This shell closes a small folding quadcopter from above and holds the upper ends of its two rear arm hinges (60,000 a year). From the craft's middle on the ground, nose toward -y, in mm, it meets the lower shell at z 15.5, and screws 6 long come up through 1.1 floors at (±46.1, 55.3), (±20.5, 16) and (±13.4, -30.3), with heads at z 18.7 on the hinges and 25 elsewhere. At each hinge a hollow 6.9 post ends at z 24.3, and the arm's 9.5 hub, top at z 22.8, pushes up with 21 N, tips with 530 N mm in hard landings and swings 115° forward; an 18 x 8.6 button lies at y 4.5, a battery tail 34.4 wide and up to z 30.1 fills the rear, a servo at y -48 must not rise above z 26.2, and blades sweep the rear corners from z 34. Two separate shoulder covers close the front corners; this shell's edge slants over them at 45° with a 0.1 gap, from x ±6.1 at the nose to x ±22 at y -9. A bezel covers the nose, whose face stands at y -61.6 at the seam and overhangs by 23°.

The shell needs a light skin that takes knocks and carries its own bosses, so it is moulded in ABS with a 1.2 wall. Six 3.6 bosses hang from the roof to meet the screws, each with 6 - 1.1 = 4.9 of thread.

At the hinges a ring 9.5 across surrounds the boss. Its face takes the hub's 21 N, and its bore holds the last 1.5 of the post with about 0.05 a side, so the post is supported at both ends.

The arms' openings reach z 23.5, which is 0.7 over the arm. Their round ends cannot be drawn with the main halves, so two slides form them from the front.

A collar guides the button with 0.2 a side. A rib under the roof ends at z 26.2, just above the servo. Seven grooves on each side decorate the rear, and three of them are open as vents.

The part in CadQuery (millimetres):

```python
"""Top shell."""

import cadquery as cq
from math import atan2, cos, degrees, hypot, radians, sin, sqrt, tan

ROTOR_X, ROTOR_Y = 89, 86.5
ARM_L, ARM_ANGLE = 53, 36
HINGE_X = ROTOR_X - ARM_L * cos(radians(ARM_ANGLE))
HINGE_Y = ROTOR_Y - ARM_L * sin(radians(ARM_ANGLE))
TILT_Y = -58
TILT_Z = 17
WALL = 1.2
TALL_RIB_T = 1
DRAFT = 1
FIT_DRAFT = 0.6
PILOT_D = 1.35
BOSS_D = 3.6
SEAT = 1.1
SKIN = [
    [(0, -78, 30.5), (6.5, -78, 30), (12, -78, 27), (15.5, -78, 22.5), (17, -78, 15), (18, -78, 2), (27, -79, 2), (42, -84, 2)],
    [(0, -62.5, 33.5), (6.5, -62, 33.5), (13, -61.5, 30.5), (17, -61.5, 23.5), (18, -60, 16.5), (17.5, -60.5, 2), (34, -68, 2), (48, -77, 2)],
    [(0, -54, 34.5), (6.5, -54, 34.5), (13, -55, 31.5), (17.5, -55.5, 25), (18, -52, 16), (20, -52, 3), (38, -62.5, 3), (52, -71, 3)],
    [(0, -48.5, 35), (7, -48, 35.5), (14, -50, 31.5), (16.5, -50, 25.5), (20, -52, 22.5), (25, -56, 21.5), (38.5, -63, 21), (52.5, -70.5, 20.5)],
    [(0, -42, 35.5), (9, -42, 35.5), (13.5, -43.5, 32), (17, -44.5, 29), (21, -48.5, 29), (28.5, -53.5, 28), (40, -61, 27), (53.5, -69, 24.5)],
    [(0, -33.5, 36), (9, -33.5, 36.5), (14.5, -34, 32.5), (17.5, -35, 29.5), (22.5, -38, 29), (33.5, -46, 28), (45.5, -54, 26.5), (57.5, -63, 24.5)],
    [(0, -23, 37), (10.5, -25, 36.5), (14.5, -24.5, 34), (18, -23, 30), (22.5, -27, 30.5), (38, -36.5, 28), (49, -47.5, 27), (61.5, -58, 24.5)],
    [(0, -15, 37), (10.5, -15, 37.5), (16, -16.5, 34), (19, -14.5, 29), (24.5, -14.5, 26.5), (33.5, -29.5, 19.5), (49, -43.5, 20.5), (62.5, -56.5, 20)],
    [(0, -8, 37.5), (10.5, -8.5, 37), (15, -8, 35.5), (21.5, -8.5, 26), (21, -9, 15), (27, -21.5, 3), (46.5, -43.5, 3), (62.5, -56.5, 3)],
    [(0, 1.5, 37.5), (10.5, 2, 38), (16.5, 2, 35.5), (22.5, 2, 26.5), (22.5, -5.5, 14.5), (21, -2, 2), (45, -0.5, 2), (66, 0, 2)],
    [(0, 11, 38), (10, 11.5, 37), (18, 12, 37), (23.5, 8, 27.5), (25, 11, 18), (30.5, 24, 3), (46, 42.5, 3), (62.5, 56.5, 3)],
    [(0, 18.5, 37), (9.5, 18, 37.5), (20, 20, 35.5), (27, 23.5, 31), (33.5, 26.5, 24), (40, 32.5, 22.5), (51, 44.5, 21.5), (63, 56.5, 19)],
    [(0, 28.5, 37), (11.5, 28, 36.5), (20, 28, 34), (27, 30.5, 32), (33, 34, 30.5), (40, 41, 29), (50, 49.5, 27), (61, 59, 25.5)],
    [(0, 37.5, 35.5), (10, 39.5, 35), (16.5, 41, 34), (24, 43.5, 31.5), (30.5, 44.5, 29.5), (37, 47.5, 28), (46.5, 56, 26.5), (57.5, 63.5, 25)],
    [(0, 47, 34), (8, 47, 34), (14.5, 48.5, 32.5), (21, 50, 31), (27, 51.5, 30), (34.5, 55.5, 28), (44, 61, 26.5), (54, 68.5, 25)],
    [(0, 48.5, 26.5), (7, 49, 26.5), (13, 50, 27), (19.5, 52.5, 26), (26.5, 56, 25), (33, 59.5, 23.5), (41, 64, 23), (52.5, 70.5, 20.5)],
    [(0, 49.5, 10), (7, 49.5, 10), (13.5, 51, 10), (19, 53, 10), (26, 56.5, 10), (32, 59.5, 10), (42, 65, 10), (52, 71, 10)],
]
SEAM = 15.5  # height at which the shells meet
NOSE_Y, NOSE_RAKE = -61.6, 23  # the nose's face at the seam, and its overhang
TIP_U, TIP_R, TIP_LEAN, LIP_R = 8, 16.5, 6, 1.3  # end of a shoulder beyond its hinge, its radius in plan, its lean and its rounded lip
SLOT_TOP, SLOT_R = 23.5, 4.6  # opening that an arm folds into
SLOT_REAR_X = 39.5
CHEEK = [(6.1, -74, 30.7), (6.1, -68, 31.7), (6.2, -64, 32.6), (6.8, -61, 33), (8.6, -58.5, 32.7), (11.3, -55.5, 31.8), (13.4, -49, 31.2), (15, -41, 31),
         (16.3, -32, 31.1), (17.9, -22, 30.7), (19.2, -15, 29.2), (20.4, -11.3, 26.3), (21.4, -9.7, 22), (22.2, -9.3, 16), (22.5, -9.1, 10)]  # line of the joint with the left shoulder cover
RECESS = 0.25  # depth of the grooves
VENT_X, VENT_W = (15.3, 26.7), 1.2
VENTS = [(16.6, 29.1), (22.3, 33.2), (27.1, 36.7), (31.7, 39.9), (35.7, 42.6), (39.1, 45.2), (42.2, 47.6)]  # y at the inner and outer end
VENT_OPEN = (0.25, 0.7)  # every second groove is open between these shares of its length
HINGE_SEAT = 18.7
TOP_SCREWS = [(HINGE_X, HINGE_Y, HINGE_SEAT), (20.5, 16, 25), (13.4, -30.3, 25)]
SHELL_SCREW_L = 6
BUTTON_Y = 4.5
BUTTON_L = 18
BUTTON_W = 8.6
BUTTON_TOP = 38.6
BUTTON_UNDER, BUTTON_FLANGE_T, BUTTON_PLAY = 34.3, 0.95, 0.4  # the play keeps the shell from pressing the switch
COLLAR_Z = BUTTON_UNDER + BUTTON_FLANGE_T + BUTTON_PLAY
ARM_TOP = 22.8
RING_D = 9.5
RING_BORE = 7.05
LENS_X = 5
MODULE = 0.5
SECTOR_TEETH = 32
PINION_TEETH = 20
MESH_ANGLE = degrees(atan2(5, 12))
GEAR_CENTRES = MODULE * (SECTOR_TEETH + PINION_TEETH) / 2
SERVO_AT = cq.Vector(LENS_X - 1.6, TILT_Y + GEAR_CENTRES * cos(radians(MESH_ANGLE)), TILT_Z + GEAR_CENTRES * sin(radians(MESH_ANGLE)))
SERVO_H, SERVO_RIB_W, SERVO_RIB_GAP = 8.2, 6, 0.1  # the servo's free end lies on a rib of the floor, and under one of the roof with that gap
SERVO_RIB_Y = SERVO_AT.y - 2.8  # the floor's rib stands before this line, clear of the video module, and the roof's behind it
PACK_UNDER = 12.5
TAIL_W = 34.4
TAIL_TOP = 30.1
BAY_END = 44


def slope(angle):
    return tan(radians(angle))


def block(x0, x1, y0, y1, z0, z1):
    return cq.Workplane("XY", origin=(x0, y0, z0)).box(x1 - x0, y1 - y0, z1 - z0, centered=False)


def post(x, y, root, tip, d, draft=DRAFT):
    """An upright boss or hole, d across at its tip, that grows by the draft toward its root."""
    high = abs(tip - root)
    cone = cq.Solid.makeCone(d / 2 + high * slope(draft), d / 2, high, cq.Vector(x, y, root), cq.Vector(0, 0, tip - root))
    return cq.Workplane(obj=cone)


def rib(x0, x1, y0, y1, root, tip, draft=DRAFT):
    """An upright rib with these edges at its lower tip, that grows by the draft toward its root."""
    high = root - tip
    more = 2 * high * slope(draft)
    return (
        cq.Workplane("XY", origin=((x0 + x1) / 2, (y0 + y1) / 2, tip))
        .rect(x1 - x0, y1 - y0)
        .workplane(offset=high)
        .rect(x1 - x0 + more, y1 - y0 + more)
        .loft(ruled=True)
    )


def pilot(x, y, mouth, end, d=PILOT_D):
    """The cored hole for a thread-forming screw."""
    return post(x, y, mouth, end, d - 0.05, FIT_DRAFT)


def at_shoulders(shape):
    """A feature drawn about its hinge, with the open stop toward +y, put on both rear shoulders."""
    return (
        shape.rotate((0, 0, 0), (0, 0, 1), ARM_ANGLE)
        .translate((HINGE_X, HINGE_Y, 0))
        .mirror("YZ", union=True)
    )


def smoothed(points, steps=4):
    """Points and tangents along the cubic B-spline that these control points guide, from the first to the last."""
    guide, curve = [points[0] * 2 - points[1], *points, points[-1] * 2 - points[-2]], []
    for k in range(steps * (len(points) - 1) + 1):
        span = min(k // steps, len(points) - 2)
        t, (a, b, c, d) = k / steps - span, guide[span:span + 4]
        linear, square, cubic = (c - a) / 2, (a + c) / 2 - b, (d - a) / 6 + (b - c) / 2
        curve.append(((a + b * 4 + c) / 6 + linear * t + square * t**2 + cubic * t**3, linear + square * 2 * t + cubic * 3 * t**2))
    return curve


def skin_grid():
    """Points of the upper skin, each with its outward normal."""
    rows = [smoothed([cq.Vector(-x, y, z) for x, y, z in row[:0:-1]] + [cq.Vector(*p) for p in row]) for row in SKIN]
    lines = [zip(smoothed([p for p, _ in column]), smoothed([way for _, way in column])) for column in zip(*rows)]
    return list(zip(*[[(p, across.cross(along).normalized()) for (p, along), (across, _) in line] for line in lines]))


def under_skin(offset):
    """All that lies under the upper skin, when that is moved outward by offset."""
    points = [[p + normal * offset for p, normal in row] for row in skin_grid()]
    face = cq.Face.makeSplineApprox(points, minDeg=3)
    return cq.Workplane(obj=cq.Solid.extrudeLinear(face, cq.Vector(0, 0, -60)))


def before_nose():
    nose_plane = cq.Plane(origin=(0, NOSE_Y, SEAM), xDir=(1, 0, 0), normal=(0, -1, -slope(NOSE_RAKE)))
    return cq.Workplane(nose_plane).box(60, 80, 30, centered=(True, True, False))


def beyond_tip(inset):
    """What lies past the arc at a shoulder's end; the arc is true at the top of the arm's slot and leans in above it."""
    d = 2 * (TIP_R - inset - (35 - SLOT_TOP) * slope(TIP_LEAN))
    return block(-1, 25, -17, 17, 5, 32).cut(post(TIP_U - TIP_R, 0, 0, 35, d, TIP_LEAN))


def arm_way(length):
    """The opening in a shoulder's end and side that the arm swings in, to that length behind the hinge."""
    return (
        cq.Workplane("YZ")
        .polyline([(-22, 10), (14, 10), (14, SLOT_TOP - 4.3), (6.8, SLOT_TOP), (-22, SLOT_TOP)])
        .close()
        .extrude(14)
        .union(block(-length, 0, -22, 0, 10, SLOT_TOP))
    )


def rear_slot_ends():
    """The round ends of the rear arms' slots; a slide forms them from the front."""
    x, y, z = SLOT_REAR_X + 7, HINGE_Y - 8.4, SLOT_TOP - SLOT_R
    return (
        cq.Workplane("XZ", origin=(x, y, z))
        .slot2D(14, 2 * SLOT_R)
        .extrude(140)
        .union(block(x - 6.4, x + 6.4, y - 140, y, z - SLOT_R, z))
        .mirror("YZ", union=True)
    )


def cheek():
    """The left shoulder cover's share of the skin. The joint slants at 45 degrees, so that the top shell traps the cover."""
    line = [(y, (z - x) / sqrt(2)) for x, y, z in CHEEK]
    return (
        cq.Workplane(cq.Plane(origin=(22, 0, 22), xDir=(0, 1, 0), normal=(1, 0, 1)))
        .workplane(offset=-22)
        .spline(line)
        .lineTo(line[-1][0], -50)
        .lineTo(-90, -50)
        .lineTo(-90, line[0][1])
        .close()
        .extrude(60)
    )


def roof_bosses(screws):
    """Bosses that hang from the roof into the lower shell's posts; at a hinge a ring holds the post's end and takes the arm's thrust."""
    bosses = cq.Workplane("XY")
    for x, y, seat in screws:
        boss = post(x, y, 40, seat + SEAT, BOSS_D, FIT_DRAFT).cut(pilot(x, y, seat, seat + SHELL_SCREW_L + 2))
        if seat == HINGE_SEAT:
            boss = boss.union(post(x, y, 30, ARM_TOP, RING_D).cut(post(x, y, ARM_TOP, 31, RING_BORE - 0.18, FIT_DRAFT)))
        bosses = bosses.union(boss)
    return bosses.mirror("YZ", union=True)


def vent_slots(vents, start, stop, width):
    slots = cq.Workplane("XY", origin=(0, 0, 27))
    middle = (start + stop) / 2
    for inner, outer in vents:
        dx, dy = VENT_X[1] - VENT_X[0], outer - inner
        slots = (
            slots.moveTo(VENT_X[0] + dx * middle, inner + dy * middle)
            .slot2D(hypot(dx, dy) * (stop - start) + width, width, degrees(atan2(dy, dx)))
        )
    return slots.extrude(13).mirror("YZ", union=True)


def tail_notch():
    """The opening that the battery's tail fills."""
    half, low, high = (TAIL_W + 1.2) / 2, PACK_UNDER - 0.2, TAIL_TOP - PACK_UNDER + 0.5
    top_half = half - high * slope(90 - 88.5)
    return (
        cq.Workplane("XZ", origin=(0, BAY_END + 1, 0))
        .polyline([(-half, low), (half, low), (top_half, low + high), (-top_half, low + high)])
        .close()
        .extrude(-12)
        .edges("|Y")
        .edges(">Z")
        .fillet(6.4)
    )


def top_shell_skin():
    skin = (
        under_skin(0)
        .intersect(block(-70, 70, -72, 80, SEAM - 2, 45))
        .cut(at_shoulders(beyond_tip(0)))
    )
    # the edges where the skin meets the ends of the shoulders
    skin = skin.faces("%CONE").edges().filter(lambda e: e.Center().z > SEAM).fillet(LIP_R)
    skin = skin.cut(vent_slots(VENTS, 0, 1, VENT_W).cut(under_skin(-RECESS)))
    narrower = 2 * 0.9 * slope(68)
    dish = (  # dish round the button
        cq.Workplane("XY", origin=(0, BUTTON_Y, BUTTON_TOP - 0.7))
        .slot2D(BUTTON_L + 6, BUTTON_W + 6, 90)
        .workplane(offset=-0.9)
        .slot2D(BUTTON_L + 6 - narrower, BUTTON_W + 6 - narrower, 90)
        .loft(ruled=True)
    )
    return skin.cut(dish)


def top_shell_room():
    guide = (  # guide for the button
        cq.Workplane("XY", origin=(0, BUTTON_Y, COLLAR_Z))
        .slot2D(BUTTON_L + 3, BUTTON_W + 3, 90)
        .extrude(4)
    )
    over_servo = SERVO_AT.z + SERVO_H / 2 + SERVO_RIB_GAP  # a rib keeps the pinion from climbing out of mesh
    servo_rib = rib(-SERVO_RIB_W / 2, SERVO_RIB_W / 2, SERVO_RIB_Y, SERVO_RIB_Y + TALL_RIB_T, 40, over_servo, FIT_DRAFT)
    button_hole = (
        cq.Workplane("XY", origin=(0, BUTTON_Y, COLLAR_Z - 1))
        .slot2D(BUTTON_L + 0.4, BUTTON_W + 0.4, 90)
        .extrude(6)
    )
    return (
        under_skin(-WALL)
        .intersect(block(-71, 71, -73, 81, SEAM - 1, 45))
        .cut(at_shoulders(beyond_tip(WALL)))
        .union(block(-95, 95, -100, 95, 0, SEAM))
        .union(at_shoulders(arm_way(9)))
        .union(tail_notch())
        .union(before_nose())
        .union(rear_slot_ends())
        .union(cheek())
        .union(cheek().mirror("YZ"))
        .cut(guide)
        .cut(roof_bosses(TOP_SCREWS))
        .cut(servo_rib)
        .union(button_hole)
        .union(vent_slots(VENTS[1::2], *VENT_OPEN, VENT_W - 0.2))
    )


result = top_shell_skin().cut(top_shell_room())
```
